Swivelling rod ends join the links and stays of a rover. Four of their balls have to be held in the middle of a wider gap, and two have to stand off a bracket by the same distance.

- The gap is 25.0 to 25.2 mm. The ball is 16 mm wide, with flat end faces 15.4 mm across and a 12 mm bore.
- An M12 bolt runs through everything, tightened to about 10 kN.
- The rod end's body is 32 mm across and 12 mm wide. It tilts up to 13° either way on its ball and must not touch anything.
- Open to dust and dew. Forty a year.

The length follows from the gap: (25 − 16)/2 = 4.5 mm on each side of the ball.

The outside diameter is what needs care. At 13° the body's edge swings past the ball's end face, beginning about 8 mm from the bolt's axis. An ordinary 24 mm washer would be struck. At 15.5 mm the ring covers the ball's flat and stays inside that limit.

The bore is 12.2 mm, which leaves a 1.65 mm wall. Some 70 mm² then carry the 10 kN clamp, or about 143 MPa. That suits stainless 303, which also needs no coating that the bolt could crush. Each ring is turned from bar, parted off, faced and passivated.

The model, in FreeCAD:

```python
"""Ball spacer."""

import FreeCAD as App
import Part
from FreeCAD import Vector

FORK_GAP = 25
BALL_W = 16
BALL_SPACER = [(12.2, 0), (15.5, 0), (15.5, (FORK_GAP - BALL_W) / 2), (12.2, (FORK_GAP - BALL_W) / 2)]


def half_section(profile):
    """The face in the XZ plane of a turned profile of (diameter, z)."""
    points = [Vector(d / 2, 0, z) for d, z in profile]
    return Part.Face(Part.makePolygon(points + points[:1]))


profile = BALL_SPACER

result = half_section(profile).revolve(Vector(0, 0, 0), Vector(0, 0, 1), 360)
Part.show(result)
```
